The flight controller of a six-rotor aircraft measures its motion and must not feel the rotors, which turn at 65 Hz in hover. This part carries it on four soft balls.

From the controller's centre:
- Controller: 44 x 72 mm, 60 g, taped on top; its plugs are at both short ends.
- Balls: at x = ±20, y = ±43, each 0.5 N/mm. They button into a 6 mm hole in a 2 mm wall, with a 9 mm lip on top.
- Cables come up through slots in the deck at y = ±44, on the centre line, and bend to the plugs.
- Radios on both sides begin at x = -30 and x = 31 and stand as high as this part.
- Needed: 50 a year.

Mass and ball stiffness set the isolation. The plate weighs about 13 g, so 73 g rides on 4 x 0.5 = 2 N/mm. That rings at √(2000 / 0.073) / 2π = 26 Hz, well below 65.

The plate is 2 mm phenolic laminate, because the balls' grooves fit a 2 mm wall. The laminate is light and stiff, does not conduct under the electronics, and is routed to shape from sheet.

It measures 52 x 98 mm. That leaves 4 mm to the nearer radio, so it can sway without touching, and 3 mm of material outside each ball's hole.

Both ends have a notch in the middle, 24 mm wide at its floor and 12 mm deep. The cables rise through it straight to the plugs and do not press on the plate's edge. The notch stops 1 mm short of the controller, which therefore lies fully supported.

CAD program (build123d, mm):

```python
"""Controller plate."""

import math
from build123d import *

PLATE = 2
PILOT_PLATE, PILOT_DAMPERS = (52, 98), [(x, y) for x in (-20, 20) for y in (-43, 43)]
BALL_NECK = 6


def belt(*wheels):
    """The face inside a belt led anticlockwise round (x, y, radius) wheels; radius 0 is a corner."""
    runs = []
    for (x0, y0, r0), (x1, y1, r1) in zip(wheels, wheels[1:] + wheels[:1]):
        out = math.atan2(y1 - y0, x1 - x0) - math.acos((r0 - r1) / math.hypot(x1 - x0, y1 - y0))
        n = Vector(math.cos(out), math.sin(out))
        runs.append((Vector(x0, y0) + n * r0, Vector(x1, y1) + n * r1))
    edges = []
    for (a, b), (c, _), wheel in zip(runs, runs[1:] + runs[:1], wheels[1:] + wheels[:1]):
        edges.append(Edge.make_line(a, b))
        if wheel[2]:
            edges.append(Edge.make_tangent_arc(b, (b - a).normalized(), c))
    return Face(Wire(edges))


def outline(*corners):
    """The face inside anticlockwise (x, y) or (x, y, fillet radius) corners."""
    wheels = []
    for before, here, after in zip(corners[-1:] + corners[:-1], corners, corners[1:] + corners[:1]):
        at, radius = Vector(*here[:2]), here[2] if len(here) > 2 else 0
        back, on = (Vector(*before[:2]) - at).normalized(), (Vector(*after[:2]) - at).normalized()
        if radius:
            at += (back + on).normalized() * radius / math.sin(math.radians(back.get_angle(on)) / 2)
        wheels.append((at.X, at.Y, math.copysign(radius, on.cross(back).Z)))
    return belt(*wheels)


def both_sides(*corners):
    """An outline that is symmetric about x = 0, from its right half, listed upward."""
    return outline(*corners, *((-c[0], *c[1:]) for c in reversed(corners)))


with BuildPart() as plate:
    with BuildSketch():
        w, length = PILOT_PLATE
        add(both_sides((12, -length / 2 + 12, 3), (14, -length / 2, 2), (w / 2, -length / 2, 4), (w / 2, length / 2, 4), (14, length / 2, 2), (12, length / 2 - 12, 3)))
    extrude(amount=PLATE)
    with Locations(PILOT_DAMPERS):
        Hole(BALL_NECK / 2)

result = plate.part
```
